A round propeller guard on an underwater vehicle is held by two stays, above and below its motor. It could still swing about them, and this piece ties its inner side to the frame.

Datum: the rail's outer face, midway between the rail's two 6.6 mm holes for M6 screws, which are 60 mm apart along it.

- Guard: PVC pipe, 315 mm outside, its axis parallel to the rail and level with the holes. Its nearest point is 20.5 mm from the rail. It reaches 55 mm ahead of the datum and 60 mm behind it.
- The guard must not be drilled here, as the blades pass close inside.
- Load: 210 N lengthwise, when the guard's outer rim runs into an obstacle at full thrust.
- The guard must come off the frame for repairs.
- Pool water; two a year.

With no screws allowed through the guard, cement is the simplest joint, and solvent cement bonds PVC to PVC. So this is a PVC block with a milled saddle of 157.5 mm radius that fits the pipe.

It is 90 mm long, which stays inside the guard's ends, and 24 mm high. That gives about 90 · 24 = 2,160 mm² of cement, and the 210 N shears it with only 0.10 MPa. The load also tips the block, 210 · 20.5 = 4.3 N m, but along its long side, which adds about 0.13 MPa at the ends.

On the frame side the joint has to open, so two M6 threads, 60 mm apart, run through the block's full thickness. PVC threads are weak, and the depth makes up for it.

The model, in OpenSCAD:

```openscad
// Shroud bracket.

$fn = 96;
eps = 0.5;

SIDES = [1, -1];

RAIL = 20;
RAIL_X = 102;
RAIL_OUT = RAIL_X + RAIL / 2;
THRUST_X = 290;
SHROUD_OD = 315;
SHROUD_R = SHROUD_OD / 2;
BRACKET_L = 90;
BRACKET_W = 24;
BRACKET_PITCH = 30;
BRACKET_T = THRUST_X - SHROUD_R - RAIL_OUT;
BRACKET_TAP = 6;

module bracket() {
    difference() {
        translate([-BRACKET_L / 2, -BRACKET_W / 2, 0])
            cube([BRACKET_L, BRACKET_W, BRACKET_T + 1]);

        // Seat for the shroud
        translate([0, 0, BRACKET_T + SHROUD_R])
            rotate([0, 90, 0])
                cylinder(d = SHROUD_OD, h = 2 * BRACKET_L, center = true, $fn = 720);

        // M6 holes, threaded right through
        for (s = SIDES)
            translate([s * BRACKET_PITCH, 0, -eps])
                cylinder(d = BRACKET_TAP, h = BRACKET_T + 3 + eps);
    }
}

bracket();
```
